The thumb of a powered prosthetic hand is worked by a link, and this pin joins the link to the thumb's short rear arm. The arm is 5.4 mm thick there and has a 4 mm hole. Against its face stands a bronze bush, 4 mm in the bore, 5.96 mm outside and 2.8 mm long, on which the 2.5 mm thick link swings; the bush itself must not turn or come loose. In a hard pinch the link pushes sideways with 400 N, and the load comes and goes with every grip. The hand is worn daily under a glove, and 600 pins are needed per year.

The link pushes beside the arm, not within it, so the pin works in bending. From the arm's face to the middle of the link is 1.4 mm, which makes 400 N x 1.4 mm = 560 N mm.

I turn the pin from 42CrMo4, 3.98 mm in diameter for the 4 mm holes. An 8 mm head, 1.2 mm thick, covers the bush and keeps the link on it. The shank is 8 mm long, 0.2 mm less than bush and arm together. An M2.5 screw in its far end can therefore pull the head against the bush and the bush against the arm, which stops the bush from turning.

The thread's hole is 6.7 mm deep and passes the most loaded section. The hollow section there still has a modulus of 5.2 mm³, so the stress is about 107 N/mm², low for this steel even under repeated load.

The part in CadQuery (millimetres):

```python
"""Tail pin."""

import cadquery as cq

FINGER_T = 6
THUMB_T = 8
FINGER_Z = (0, 14.4)
THUMB_Z = (sum(FINGER_Z) + FINGER_T - THUMB_T) / 2
LINK_Z = FINGER_Z[0] + FINGER_T
CROSS_PIN_D = 4
SLIP = 0.02
LEAD_IN = 0.3

TAIL_PIN_L = THUMB_Z + THUMB_T - LINK_Z - 0.2
PIN_TAP = 6.7
d = 2.5
depth = PIN_TAP

head = cq.Workplane("XY").circle(8 / 2).extrude(-1.2).edges("%CIRCLE").chamfer(LEAD_IN)
shank = (
    cq.Workplane("XY")
    .circle((CROSS_PIN_D - SLIP) / 2)
    .extrude(TAIL_PIN_L)
    .faces(">Z")
    .edges()
    .chamfer(0.2)
)

pin = head.union(shank).faces(">Z").workplane(origin=(0, 0, TAIL_PIN_L)).hole(d, depth)

result = pin
```
